This box holds the six cells of a 12 V battery and stands in a tray for a 286 × 168 mm base; 500,000 are needed a year. Heights are from the tray, lengths from the centre. Six plate stacks at 47.15 mm pitch, each 145 wide (153 over its separators), 125 high and 42.5 thick, must be kept pressed by 0.5 mm, with 15 mm below for shed paste. A cover is heat sealed at 194 to close each cell. Neighbouring stacks are welded together at 176, through about 130 mm², 44 mm off the centre line on alternate sides. At each end a strap leg, 31.4 × 7.4 mm, inner face at 145.8 and grooved 3.8 wide and 1.9 deep, slides 37.5 mm; its sprung tongue, 12.7 wide and 3 proud, must catch at 185.5 and pull 390 N. Expect sulphuric acid and hull slamming.

Acid and a heat-sealed cover point to PP, and the volume to injection moulding with six cores. Their 0.5° draft sets the walls: partitions are 1.3 mm at the rim and 4.6 at the floor, side walls 2.1 and 3.9.

Four rests stand 17 mm high on a 3 mm floor and leave that depth for shed paste. Two ribs on each face of a stack stand 42.0 mm apart and press it by 0.5; their crests are plumb, so the grip is even, and sloping tops lead the stack in.

The partitions are moulded plain, then drilled 12 mm at 30° from over the rim. The slant opens 131 mm² and lets the drill clear the next partition.

Each end carries a ledge 16 mm deep with a bridge across the strap's slot. The tongue catches under a 3 mm roof by 2.6 mm: 390 / (12.7 × 2.6) = 12 MPa. Gussets take the pull into the wall, and a middle guide runs in the leg's groove.

The part in CadQuery (millimetres):

```python
"""Case."""

from math import radians, tan
import cadquery as cq

DRAFT, RIB_DRAFT = 1, 0.5
CASE_W, CASE_H, CASE_R, FOOT_R = 168, 194, 4, 3
CASE_L = 286
RELIEF_W, RELIEF_H = 26, 1
CELLS = 6
WALL, PARTITION, FLOOR = 2.2, 1.3, 3  # walls at their top
CORE_DRAFT = 0.5
CELL_PITCH = (CASE_L - 2 * WALL + PARTITION) / CELLS
CELL_W, CELL_L, CELL_R = CASE_W - 2 * WALL, CELL_PITCH - PARTITION, 2.5
CELL_YS = [(k - (CELLS - 1) / 2) * CELL_PITCH for k in range(CELLS)]
REST_Z, REST_T, REST_PITCH = 20, 3, 28  # plate rests, each under an upright of the grids
RIB_Z, RIB_T, RIB_CREST, RIB_LEAD = 130, 2, 0.5, 15  # ribs that grip the elements
END = CASE_L / 2
LIP, LIP_Z = 2, 182.5
LEDGE_Z, LEDGE_T, LEDGE_FLAT = 188.5, 3, 57
LEDGE_OUT = 16
RAIL_Z, RAIL_T, RAIL_HALF = 174.5, 3, 78.5
GUSSET_XS, GUSSET_T, GUSSET_Z = (19, 49.5), 2.2, 164
BRIDGE_GROOVES, BRIDGE_GROOVE_W = ((31, 185.8), (24, 181.5), (19, 177.5)), 1.6
SOCKET_Z, SOCKET_PLAY, CATCH_W = RAIL_Z - 1, 0.3, 14
GUIDE_X, GUIDE_T, GUIDE_IN = 10.5, 2.4, 1.2
COVER_W = 173
COVER_L = CASE_L + COVER_W - CASE_W
POST_X = 44
LEG_T = 7.4
TAIL_Y = COVER_L / 2 + SOCKET_PLAY
BAND_Y = TAIL_Y + LEG_T
TAIL_W = 31.4
WAIST_W = 27
BARB_OUT = 3
CATCH_Z = LEDGE_Z - LEDGE_T
POSITIVES = 5
PLATE_W, PLATE_H, POS_T = 145, 125, 2.8
NEG_T = 2.5
LUG_H = 12
LUG_IN = 4
SEP_T = 1.3
SEP_WEB = 0.25
PLATE_PITCH = POS_T + NEG_T + 2 * SEP_T
STACK = POSITIVES * PLATE_PITCH + NEG_T
PLATE_Z = REST_Z + SEP_WEB  # the positives stand in their envelopes, the negatives on the bare rests
STRAP_Z = PLATE_Z + PLATE_H + LUG_H - LUG_IN
TAB_W = 20
WELD_D = 12
WELD_H = 23
WELD_SLANT = 30


def run(height, angle):
    """How far a drafted face leans over a height."""
    return height * tan(radians(angle))


def both_sides(half):
    """A symmetric outline from the points of its right half."""
    return [*half, *[(-x, y) for x, y in reversed(half)]]


def turned(body, angle):
    """A body turned about the Z axis."""
    return body.rotate((0, 0, 0), (0, 0, 1), angle)


def rounded(width, length, radius):
    return cq.Sketch().rect(width, length).vertices().fillet(radius)


def element_rib(deep):
    """A rib toward +x. Only its flanks have draft: the narrow crest is plumb, and its sloping top leads the element in."""
    side = (
        cq.Workplane("XZ")
        .polyline([(0, 0), (deep + 0.1, 0), (deep + 0.1, RIB_Z + RIB_LEAD), (0, RIB_Z)])
        .close()
        .extrude(3 * RIB_T, both=True)
    )
    return (
        cq.Workplane("XY")
        .polyline([(0, -RIB_CREST / 2), (deep, -RIB_T / 2), (deep, RIB_T / 2), (0, RIB_CREST / 2)])
        .close()
        .offset2D(run(RIB_Z, RIB_DRAFT), "intersection")
        .extrude(RIB_Z + RIB_LEAD, taper=RIB_DRAFT)
        .intersect(side)
    )


def cell_room():
    """One cell, less its plate rests and the ribs that press the element's faces and locate its edges."""
    face_rib = turned(element_rib(2.2), 90).translate((0, STACK / 2, 0))
    edge_rib = element_rib(9.5).translate((PLATE_W / 2 + 0.2, PLATE_PITCH / 2, 0))
    rests = (
        cq.Workplane("XY")
        .rarray(REST_PITCH, 1, 4, 1)
        .rect(REST_T, CELL_PITCH)
        .extrude(REST_Z, taper=RIB_DRAFT)
    )
    room = (
        cq.Workplane("XY", origin=(0, 0, CASE_H))
        .placeSketch(rounded(CELL_W, CELL_L, CELL_R))
        .extrude(-(CASE_H - FLOOR), taper=CORE_DRAFT)
        .cut(rests)
    )
    for angle in (0, 180):
        room = room.cut(turned(edge_rib, angle))
        for x in (-1.5 * REST_PITCH, 1.5 * REST_PITCH):
            room = room.cut(turned(face_rib.translate((x, 0, 0)), angle))
    return room


def socket_room():
    """The slot behind the bridge."""
    back, front = END + 0.2, BAND_Y + SOCKET_PLAY
    lean = run(LEDGE_Z - RAIL_Z, RIB_DRAFT)
    return (
        cq.Workplane("XY", origin=(0, (back + front) / 2, LEDGE_Z))
        .rect(TAIL_W + 2 * SOCKET_PLAY + 2 * lean, front - back + 2 * lean)
        .extrude(-(LEDGE_Z - SOCKET_Z), taper=RIB_DRAFT)
    )


def socket_guides():  # the outer two back the strap's tail, and the middle one runs in its track
    guides = []
    for x, face in ((-GUIDE_X, TAIL_Y - 0.15), (0, TAIL_Y + GUIDE_IN), (GUIDE_X, TAIL_Y - 0.15)):
        upper, lower = [
            cq.Workplane("XY", origin=(x, (END - 1 + face) / 2, SOCKET_Z))
            .rect(GUIDE_T, face - END + 1)
            .extrude(z - SOCKET_Z, taper=RIB_DRAFT)
            for z in (LEDGE_Z - 1, GUSSET_Z)
        ]
        guides.append(
            upper.union(lower)
            .faces(">Z").edges(">Y").chamfer(1.5)
            .faces("<Z").edges(">Y").chamfer(1.5)
        )
    return guides


def catch_room():
    """Three pockets core the bridge; the strap's tongue catches under the roof of the middle one."""
    deep = BARB_OUT + SOCKET_PLAY
    return (
        cq.Workplane("XY", origin=(0, BAND_Y, SOCKET_Z))
        .moveTo(0, deep / 2)
        .rect(CATCH_W, deep)
        .pushPoints([(-WAIST_W / 2, 1), (WAIST_W / 2, 1)])
        .rect(4, 2)
        .extrude(CATCH_Z - SOCKET_Z, taper=RIB_DRAFT)
    )


def end_ledge():
    """Ledge, rail, gussets and grooved bridge of one end wall."""
    root, front = END - 1, END + LEDGE_OUT
    ledge = (
        cq.Workplane("XY", origin=(0, (root + front) / 2, RAIL_Z + 1))
        .rect(2 * GUSSET_XS[0], front - root)
        .extrude(CATCH_Z - RAIL_Z)
    )

    lean = run(front - root, RIB_DRAFT)
    for z, thick, half in ((CATCH_Z, LEDGE_T, CASE_W / 2 - CASE_R), (RAIL_Z, RAIL_T, RAIL_HALF)):
        top_lean = lean if z == RAIL_Z else 0  # the ledge is flat on top
        plan = (
            cq.Workplane("XY", origin=(0, 0, z - 1))
            .polyline(both_sides([(half, root), (half - 1, END + LIP), (LEDGE_FLAT, front)]))
            .close()
            .extrude(thick + 2)
            .edges("|Z").edges(">Y").fillet(20)
        )
        shelf = (
            cq.Workplane("YZ")
            .polyline([(root, z - lean), (front, z), (front, z + thick), (root, z + thick + top_lean)])
            .close()
            .extrude(CASE_W / 2, both=True)
            .intersect(plan)
        )
        if z == RAIL_Z:
            short_ends = cq.selectors.BoxSelector((-CASE_W, END, 0), (CASE_W, END + 1, CASE_H))
            shelf = shelf.edges(short_ends).fillet(1.2)
        ledge = ledge.union(shelf)

    flanks = (
        cq.Workplane("XY")
        .polyline(both_sides([
            (GUSSET_T / 2 + run(END - root, DRAFT), root),
            (GUSSET_T / 2 - run(front - END, DRAFT), front),
        ]))
        .close()
        .extrude(CASE_H)
    )
    gusset = (
        cq.Workplane("YZ")
        .polyline([(root, GUSSET_Z), (END + 1.5, GUSSET_Z + 0.3), (front, RAIL_Z), (front, CATCH_Z), (root, CATCH_Z)])
        .close()
        .extrude(GUSSET_T, both=True)
        .intersect(flanks)
        .edges(cq.selectors.BoxSelector((-GUSSET_T, root, GUSSET_Z + 1), (GUSSET_T, front, RAIL_Z - 1)))
        .fillet(0.6)
    )
    for x in (*GUSSET_XS, *[-x for x in GUSSET_XS]):
        ledge = ledge.union(gusset.translate((x, 0, 0)))

    # corners of the gussets with the ledge and the rail
    between = cq.selectors.BoxSelector((-LEDGE_FLAT, root, RAIL_Z + RAIL_T), (LEDGE_FLAT, front, CATCH_Z))
    ledge = ledge.edges(between).filter(lambda e: abs(e.tangentAt(0).y) > 0.99).fillet(1)

    for length, z in BRIDGE_GROOVES:
        groove = (
            cq.Workplane("XZ", origin=(0, front, z))
            .slot2D(length, BRIDGE_GROOVE_W)
            .extrude(0.7)
            .faces("<Y").edges().fillet(0.6)
        )
        ledge = ledge.cut(groove)
    return ledge


def weld_places():
    """The middle of each intercell weld, on alternate sides."""
    return [(-POST_X * (-1) ** k, y + CELL_PITCH / 2, STRAP_Z + WELD_H) for k, y in enumerate(CELL_YS[:-1])]


def weld_hole(slant):
    return (
        cq.Workplane("XY")
        .cylinder(2 * WELD_D, WELD_D / 2)
        .rotate((0, 0, 0), (1, 0, 0), 90 - slant)
        .intersect(cq.Workplane("XY").box(TAB_W, 3 * PARTITION, TAB_W))
    )


drilled = True

case = (
    cq.Workplane("YZ")
    .polyline(both_sides([(END - run(LEDGE_Z, CORE_DRAFT), 0), (END, LEDGE_Z - 1)]))
    .close()
    .extrude(CASE_W / 2, both=True)
    .edges("not #Z").fillet(CASE_R)
    .faces("<Z").edges().fillet(FOOT_R)
)

relief = (
    cq.Workplane("XZ")
    .polyline(both_sides([(RELIEF_W / 2, 0), (RELIEF_W / 2 - RELIEF_H / tan(radians(35)), RELIEF_H)]))
    .close()
    .extrude(END, both=True)
)
case = case.cut(relief)

lip = (
    cq.Workplane("XY", origin=(0, 0, LIP_Z))
    .box(CASE_W + 2 * LIP, CASE_L + 2 * LIP, LEDGE_Z - LIP_Z, centered=(True, True, False))
    .edges("|Z").fillet(CASE_R + LIP)
    .faces("<Z").edges().chamfer(LIP + 0.4)
)
runout = (  # the lip runs out under the ledges
    cq.Workplane("XZ")
    .polyline(both_sides([(RAIL_HALF, LIP_Z), (RAIL_HALF - 12, CATCH_Z + 0.2)]))
    .close()
    .extrude(END + LIP, both=True)
)
case = case.union(lip.cut(runout))

rim = (
    cq.Workplane("XY", origin=(0, 0, LEDGE_Z))
    .placeSketch(rounded(CASE_W, CASE_L, CASE_R))
    .extrude(CASE_H - LEDGE_Z, taper=DRAFT)
)
case = case.union(rim)

ledge, socket, catch, guides, cell = end_ledge(), socket_room(), catch_room(), socket_guides(), cell_room()
for angle in (0, 180):
    case = case.union(turned(ledge, angle))
    case = case.cut(turned(socket, angle)).cut(turned(catch, angle))
    for guide in guides:
        case = case.union(turned(guide, angle))

ledge_top = case.faces("|Z").faces(">Z[-2]").val()
case = case.newObject(ledge_top.outerWire().Edges()).fillet(0.7)

for y in CELL_YS:
    case = case.cut(cell.translate((0, y, 0)))
if drilled:
    for place in weld_places():
        case = case.cut(weld_hole(WELD_SLANT).translate(place))

result = case
```
